- What it does: last cross member, at the delivery end, of the welded bed under a conveyor belt.
- Datum: middle of the belt's width, at the underside of the plastic slide strips. Nine strips, 30 mm wide and 150 mm apart, rest here and must slide lengthwise as they warm up.
- Ends: it meets flat steel plates whose faces are 737 mm either side of the middle.
- Two lengthwise tubes, 40 mm high, butt against its side 660 mm either side of the middle.
- Room: the returning belt runs 54 mm below the datum.
- Load: 155 N spread along it, and 245 N from each lengthwise tube.
- Washed daily.
- 12 a year.

This is a lightly loaded beam 1,474 mm long that should stay straight, because the belt follows it. Stainless box tube of 40 x 40 x 2 mm, sawn square, needs no further work and welds to its neighbours.

The spread load gives 155 x 1,474 / 8 = 29 N m, and the two lengthwise tubes together add 245 N x 77 mm = 19 N m. The sum, 48 N m, makes 14 MPa in the tube and less than 1 mm of sag. The 40 mm height matches the lengthwise tubes, so their tops lie in one plane, and leaves 14 mm above the returning belt.

There are no holes. The strips only rest on this tube, and its flat top lets them slide as they grow. The closed section also resists twisting and has no ledges to clean.

The model, in CadQuery:

```python
"""Bed end. z runs along the tube, across the belt, and y points down; the origin is in the middle of the tube, 20 mm below the undersides of the strips."""

import cadquery as cq

CORNER = 4  # outside radius of box tube
HALF = 750
TUBE_WALL = 2
BEAM_T = 3
BED = 40
BED_PLATE_T = 10
BED_HALF = HALF - BEAM_T - BED_PLATE_T


def box_section(w, h, wall=TUBE_WALL):
    inner = cq.Sketch().rect(w - 2 * wall, h - 2 * wall).vertices().fillet(CORNER - wall)
    return cq.Sketch().rect(w, h).vertices().fillet(CORNER).reset().face(inner, mode="s")


result = cq.Workplane("XY").placeSketch(box_section(BED, BED)).extrude(BED_HALF, both=True)
```
